A worm gearmotor steps a tool disc through a roller driver on its output shaft. This part joins the gearbox to the cast body and fixes the driver's place.

Origin: the driver's axis on the floor of the body's recess; x right, z up.

- Recess: 15 mm deep from x -90 to 169 and z -157 to 168, deeper behind the motor's neck, with a Ø120 opening round the driver. M10 threads at x -46 and 145, z ±96.
- Gearbox: spigot Ø72, four M8 threads on Ø130 at 45°, facing the recess.
- Motor neck: upright, at x 73, its axis 55 mm in front of the floor. It is Ø92 from z 76 and widens to Ø130 at z 112.
- The driver must move about 5 mm up and down for setting, and then return to the same place after every removal.
- Cable clips with M4 screws at (123, 70), (111, -50), (145, 25) and (145, -35).
- Load: a rated torque of 170 N·m, and with it 4.3 kN across the shaft, since the driver's rollers run 39.8 mm from its axis.
- Coolant mist. 300 a year.

Gearbox and recess are both flat, so a plate between them is enough: S235, 12.7 mm thick, laser-cut and painted. Only the Ø72 hole is bored, since it centres the gearbox.

The plate lies flat on the recess's floor, and the gearbox screws enter from that side. Their heads are therefore countersunk, 0.3 mm below the surface. The plate is thick enough to leave about 8 mm of steel under them.

For setting, four upright slots of 22 x 11 mm give the M10 bolts 6 mm each way. Friction alone would not bring the driver back to its place, so two 8 mm dowel holes are reamed through plate and body once it is set. They are 183 mm apart, which gives them a long lever against the gearbox's torque.

The motor's neck reaches nearly 4 mm behind the plate's front face at z 76, and further where it widens. A notch in the top edge, 44 mm wide and flaring to 112 mm, lets it pass.

Four M4 threads take the cable clips.

The part in build123d (millimetres):

```python
"""Index plate. Here y = 0 is the body's face and y points to the back, so the recess's floor lies at y = 15."""

from functools import cache
from math import cos, radians, sin
from build123d import *

UP = (0, 0, 1)
RIGHT = (1, 0, 0)
FRONT = (0, -1, 0)
BACK = (0, 1, 0)
ORIGIN, CUT = (0, 0, 0), Mode.SUBTRACT


def polar(r, angle, centre=(0, 0)):
    return centre[0] + r * cos(radians(angle)), centre[1] + r * sin(radians(angle))


def bolt_circle(d, count, start=0, centre=(0, 0)):
    return [polar(d / 2, start + 360 * k / count, centre) for k in range(count)]


CLEARANCE = {3: 3.4, 4: 4.5, 5: 5.5, 6: 6.6, 8: 9, 10: 11, 12: 13.5, 16: 17.5}
SINK = 0.3
PLATE = 12.7
RECESS_DEPTH = 15
INDEX_PLATE_X, INDEX_PLATE_HALF = (-68, 165), 114
INDEX_PLATE_SLOTS = [(x, z) for z in (96, -96) for x in (-46, 145)]
INDEX_DOWELS = [(145, 65), (40, -85)]  # they fix the driver's distance from the disc's axis
INDEX_PLATE_NOTCH = [(22, 70), (22, 90), (56, INDEX_PLATE_HALF)]  # for the motor's neck: half width, z
WORM_X = 73
GEARBOX_SCREWS = bolt_circle(130, 4, 45)
GEARBOX_SPIGOT = 72
INDEX_PLATE_CLIPS = [(123, 70), (111, -50), (145, 25), (145, -35)]  # two for the sensors' leads, the first on a post; two for the motor's cable
CLIP_TAP = (4, 9)


def facing(at, way):
    """A place whose z axis points this way."""
    return Plane(at, x_dir=RIGHT if abs(way[0]) < 1e-6 else BACK if abs(way[1]) < 1e-6 else UP, z_dir=way).location


def facings(points, way):
    """Places at these points; way is one for all, or a list with one for each."""
    return Locations(*map(facing, points, way if isinstance(way, list) else [way] * len(points)))


def on_y(y, points, centre=(0, 0)):
    return [(centre[0] + x, y, centre[1] + z) for x, z in points]


def elevation(y):
    """A sketch plane in x and z; it extrudes toward the front."""
    return Plane.XZ.offset(-y)


def panel(u, v, radius=0, mode=Mode.ADD):
    with Locations((sum(u) / 2, sum(v) / 2)):
        if radius:
            RectangleRounded(u[1] - u[0], v[1] - v[0], radius, mode=mode)
        else:
            Rectangle(u[1] - u[0], v[1] - v[0], mode=mode)


def outline(*points, mode=Mode.ADD):
    turning = sum(a[0] * b[1] - b[0] * a[1] for a, b in zip(points, points[1:] + points[:1]))
    Polygon(*(points if turning > 0 else points[::-1]), align=None, mode=mode)


def bosses(points, way, d, length, mode=Mode.ADD):
    with facings(points, way):
        Cylinder(d / 2, length, align=(Align.CENTER, Align.CENTER, Align.MIN), mode=mode)


def holes(points, way, d, depth):
    bosses(points, way, d, depth, CUT)


def turned(profile, points=(ORIGIN,), way=UP, mode=Mode.ADD):
    """Revolves (radius, height) corners, with an edge radius as third number, about an axis at each point."""
    with BuildPart(mode=Mode.PRIVATE) as round_body:
        with BuildSketch(Plane.XZ) as section:
            outline(*[p[:2] for p in profile])
            for r, z, radius in (p for p in profile if len(p) == 3):
                fillet(section.vertices().sort_by_distance((r, z, 0))[0], radius)
        revolve(axis=Axis.Z)
    with facings(points, way):
        add(round_body.part, mode=mode)


def countersunk(points, way, d, depth, sunk=0):
    head, hole = 1.12 * d + sunk, CLEARANCE[d] / 2
    turned([(0, 0), (head, 0), (hole, head - hole), (hole, depth), (0, depth)], points, way, CUT)


@cache
def make_index_plate():
    with BuildPart() as plate:
        with BuildSketch(elevation(RECESS_DEPTH)) as blank:
            panel(INDEX_PLATE_X, (-INDEX_PLATE_HALF, INDEX_PLATE_HALF))
            chamfer(blank.vertices(), 6)
            Circle(GEARBOX_SPIGOT / 2, mode=CUT)
            outline(*[(WORM_X + side * half, z) for side in (1, -1) for half, z in INDEX_PLATE_NOTCH[::side]], mode=CUT)
            with Locations(*INDEX_PLATE_SLOTS):
                SlotOverall(22, CLEARANCE[10], rotation=90, mode=CUT)
        extrude(amount=PLATE)
        countersunk(on_y(RECESS_DEPTH, GEARBOX_SCREWS), FRONT, 8, PLATE, SINK)
        holes(on_y(RECESS_DEPTH, INDEX_DOWELS), FRONT, 8, PLATE)
        holes(on_y(RECESS_DEPTH, INDEX_PLATE_CLIPS), FRONT, CLIP_TAP[0], PLATE)
    return plate.part


result = make_index_plate()
```
